Clothes hang on this horizontal member, two to a rack and 200,000 a year.

- Each end is pushed by hand into a plastic socket for a round section of 19.0 mm. The socket mouths are 697 mm apart and their floors 765 mm apart. The uprights below them stand at 725 mm centres.
- It carries 20 kg of clothes, spread along it. It must not stay bent even if users push them all together in the middle.
- Steel hanger hooks slide along it every day, and coats may be damp.
- The complete rack may weigh 3 kg, so grams count.
- The maker buys stock sections and has no welding shop.

Clothes bunched at mid-span set the wall. Taking the load as a point between the upright centres, the moment is 196 N x 725 mm / 4 = 35,500 N mm. A 19 mm mild steel tube with a 0.6 mm wall has a section modulus of 155 mm³ and sees 230 MPa, just inside its 235 MPa yield. With a 0.5 mm wall it would see 271 MPa and stay bent. A thicker wall would only add mass; this one weighs about 210 g.

The tube is 765 mm long and reaches both socket floors, with 34 mm held at each end. It is sawn square and deburred, with no holes. Polishing and nickel-chrome plating give hooks a hard, smooth surface to slide on and protect the steel from damp coats.

CAD program (CadQuery, mm):

```python
"""Hanging rail."""

import cadquery as cq

SPAN_X = 725
UPPER_D = 19
BRIGHT_WALL = 0.6
RAIL_SEAT = 20
d = UPPER_D
wall = BRIGHT_WALL
length = SPAN_X + 2 * RAIL_SEAT

result = (
    cq.Workplane("XY")
    .circle(d / 2)
    .circle(d / 2 - wall)
    .extrude(length)
)
```
